A half-round sheet-metal duct covers the cables on the outside of our substation. It comes in two lengths of 436 mm that butt end to end, one above the other. Each is bolted to the wall at one level only, 324 mm from the joint, so the meeting edges need something to hold them in line and cover the gap. Please design that band. The same piece also goes round the duct 55 mm from each outer end.

From the duct's centre line, the outside is a half circle of 58 mm radius. Beyond the half circle its sides run straight toward the wall, and 4.5 mm further on they turn out into flanges, with a 1.5 mm inside radius.

The cables are clipped to the wall, so the band only shares the weight of the duct, about 1.3 kg a length, plus wind and knocks. It sits in rain and sun at -45 to +40 °C. Three per duct: 1,200 a year.

The band carries almost nothing; it has to fit closely and keep two thin edges level. A strip of 1 mm DC01 is stiff enough once curved, and thin enough to roll and to weld easily onto the duct.

It is laser-cut 30 mm wide, so at the joint it laps each length by 15 mm. That leaves room for a weld on both sides of the gap.

The strip is rolled to an inside radius of 58 mm, the duct's outside, and covers exactly the half circle. Its developed length is π × 58.5 = 184 mm. Ending there keeps it 4.5 mm from the flanges and off the inside bend, where it would not lie flat.

There are no holes or folds, so one piece serves all three places either way up. It is powder-coated with the duct after welding.

The model, in CadQuery:

```python
"""Duct strap."""

import cadquery as cq

DUCT_R = 58
STRAP_W = 30
STRAP_T = 1


def make_duct_strap():
    outer = DUCT_R + STRAP_T
    return (
        cq.Workplane("XY")
        .workplane(offset=-STRAP_W / 2)
        .moveTo(-DUCT_R, 0)
        .threePointArc((0, -DUCT_R), (DUCT_R, 0))
        .lineTo(outer, 0)
        .threePointArc((0, -outer), (-outer, 0))
        .close()
        .extrude(STRAP_W)
    )


result = make_duct_strap()
```
